200,000 tyres a year are needed for a small push-along model car used on indoor floors, at up to 40 °C.

The tyre sits on a hard plastic drum. From the drum's open end:
- the lip is 36.2 mm across, with a 30° lead-in;
- the seat grows to 37.0 mm, and is straight from 6.9 to 9.4 mm;
- a flange 38.6 mm across runs from 9.4 to 10.4 mm.

Fit it by hand from the open end, with no glue. Children pull at the wheel by the tyre, toward the flange side, with 10 N, and the tyre must stay on. A hub stands 1.6 mm beyond the open end as a side stop, so keep the tyre behind it.

Rolling diameter: above 35 mm, so that a 30 mm gear on the axle clears the floor, and below 48 mm, because another wheel turns on a parallel axle 50 mm away. Each tyre carries less than 1 N. It should look like a lorry tyre.

With no glue allowed, the tyre has to grip by its own tension. Its bore is 36.2 mm, so the 37 mm seat stretches it by 2.2 percent, which natural rubber takes easily. It is 41 mm across as moulded and about 41.7 mm once fitted, inside both limits.

A rebate in the outer side, 38.8 mm across and 0.9 mm deep, takes in the flange. Its floor bears on the flange when a child pulls, so that pull does not rest on friction alone. The bore's mouth there opens to 37.0 mm and clears the drum's lip by 0.4 mm a side, so the tyre starts easily, rebate first. At 10.2 mm wide, it ends 0.1 mm short of the drum's open end and leaves the hub free.

It is compression moulded. The bore has no undercut, so the plug draws straight out, and the hollow band then folds inward out of its tread ring. Tread grooves only 0.2 to 0.25 mm deep let it come clear, and still show six blocks across and seventy round.

The model, in build123d:

```python
"""Tyre. Tyre: axis z, about its middle, the rebate toward +z."""

import math
from build123d import *

DRAFT = 1  # degrees; only the default in lean(), no wall of the tyre has it
DRUM_D = 37
LEAD_IN_ANGLE = 30  # to the axis, on the drum's lip and in the tyre
TYRE_D = 41
TYRE_W = 10.2
TYRE_STRETCH = 0.8  # its bore is this much under the drum, so that it grips by its own tension
TYRE_LEAD_IN = 0.4  # a side
REBATE_D = 38.8  # in its outer side, round the rim's flange
REBATE_DEPTH = 0.9
REBATE_DRAFT = 10
SHOULDER = 0.2
TREAD_ROWS = 70
TREAD_COLUMNS = 6
COLUMN_PITCH = 1.75
GROOVE_W = 0.4
GROOVE_FLOOR = 0.2
GROOVE_DEPTH = 0.2  # round the tread
CROSS_GROOVE_DEPTH = 0.25
TYRE_BORE_R = (DRUM_D - TYRE_STRETCH) / 2


def lean(height, angle=DRAFT):
    """How far a drafted wall leans over its height."""
    return height * math.tan(math.radians(angle))


outer, half = TYRE_D / 2, TYRE_W / 2
floor, cross_floor = outer - GROOVE_DEPTH, outer - CROSS_GROOVE_DEPTH
stop, lead_in = half - REBATE_DEPTH, lean(TYRE_LEAD_IN, 90 - LEAD_IN_ANGLE)
with BuildPart() as tyre:
    with BuildSketch(Plane.XZ):
        Polygon(
            (TYRE_BORE_R, -half), (outer - SHOULDER, -half), (outer, SHOULDER - half),
            (outer, half - SHOULDER), (outer - SHOULDER, half),
            # Rebate and lead-in
            (REBATE_D / 2 + lean(REBATE_DEPTH, REBATE_DRAFT), half), (REBATE_D / 2, stop),
            (TYRE_BORE_R + TYRE_LEAD_IN, stop), (TYRE_BORE_R, stop - lead_in),
            align=None,
        )
        # Grooves round the tread
        with GridLocations(0, COLUMN_PITCH, 1, TREAD_COLUMNS - 1):
            Polygon((floor, -GROOVE_FLOOR / 2), (outer, -GROOVE_W / 2), (outer, GROOVE_W / 2), (floor, GROOVE_FLOOR / 2),
                    align=None, mode=Mode.SUBTRACT)
    revolve(axis=Axis.Z)

    # Grooves across the tread
    with BuildSketch():
        with PolarLocations(0, TREAD_ROWS, 180 / TREAD_ROWS):
            Polygon((cross_floor, -GROOVE_FLOOR / 2), (outer, -GROOVE_W / 2), (outer, GROOVE_W / 2),
                    (cross_floor, GROOVE_FLOOR / 2), align=None)
    extrude(amount=TYRE_W, both=True, mode=Mode.SUBTRACT)

result = tyre.part
```
